Coarse dust drops out of the smoke in the lowest room of a fume cabinet and should land in a drawer. The drawer is narrower than the room, so dust would fall down beside it. We need a guide along each side wall that closes this gap; one design serves both sides, 1,200 a year.

Take distances from the wall's inner face and heights from the drawer's underside. The drawer's side stands from 28 to 29.5 mm, and its rim is 46 mm high. It slides out to the front under the guide, so the rim must stay free. The side wall is 2 mm steel, 391 mm long between front and rear walls. A filter clamp comes down to 105 mm, and the air inlet begins 93 mm from the wall.

The guide carries only settled dust. Suction is the same on both its faces.

What matters is where the guide's edge ends: past the drawer's side, but above its rim.

The guide is one angle of 1.5 mm DC01, laser cut and folded once. An 11 mm leg lies flat on the steel wall for stitch welding, and the guide is coated together with the wall. The other leg falls at 20° and reaches 36.5 mm from the wall, which is 7 mm past the drawer's inner face. Its lowest point is 3.9 mm above the rim, so the drawer slides out beneath it.

At 384 mm it is 3.5 mm short of the walls at each end, so it goes in without trimming. With only dust to carry, it needs no stiffening beyond its fold. The slope has no holes. A 6 mm hole midway down it, 20 to 26 mm from the wall, would open outside the drawer's side, and dust would fall through it beside the drawer.

Sticky smoke dust may cling at 20°; that has to be tested.

CAD program (FreeCAD, mm):

```python
"""Dust guide. Its leg lies on the wall, y = 0; the slope sheds dust over the drawer's rim.

z = 0 is the outer corner of the fold, 63 mm above the drawer's underside.
"""

import FreeCAD as App
import Part
from FreeCAD import Vector
from math import cos, pi, radians, sin, tan

LIGHT = 1.5
RUNNER_L = 384
GUIDE_LEG = 11
GUIDE_REACH = 36
GUIDE_SLOPE = 20

tilt = App.Rotation(Vector(1, 0, 0), -GUIDE_SLOPE)
normal = tilt.multVec(Vector(0, 0, 1))

# The bend has an inside radius of one sheet thickness
inner = LIGHT
outer = 2 * LIGHT
bend = pi / 2 - radians(GUIDE_SLOPE)
centre = Vector(0, outer, outer * tan(bend / 2))


def on_bend(angle, r):
    """A point of the bend, by its angle from the leg."""
    return centre - Vector(0, cos(angle), sin(angle)) * r


top = Vector(0, 0, GUIDE_LEG)
rim = Vector(0, GUIDE_REACH, -GUIDE_REACH * tan(radians(GUIDE_SLOPE)))
top_back = top + Vector(0, LIGHT, 0)
rim_back = rim + normal * LIGHT

edges = [
    Part.LineSegment(top, on_bend(0, outer)),
    Part.Arc(on_bend(0, outer), on_bend(bend / 2, outer), on_bend(bend, outer)),
    Part.LineSegment(on_bend(bend, outer), rim),
    Part.LineSegment(rim, rim_back),
    Part.LineSegment(rim_back, on_bend(bend, inner)),
    Part.Arc(on_bend(bend, inner), on_bend(bend / 2, inner), on_bend(0, inner)),
    Part.LineSegment(on_bend(0, inner), top_back),
    Part.LineSegment(top_back, top),
]
section = Part.Face(Part.Wire([e.toShape() for e in edges]))
section.translate(Vector(-RUNNER_L / 2, 0, 0))
guide = section.extrude(Vector(RUNNER_L, 0, 0))

result = guide
Part.show(result)
```
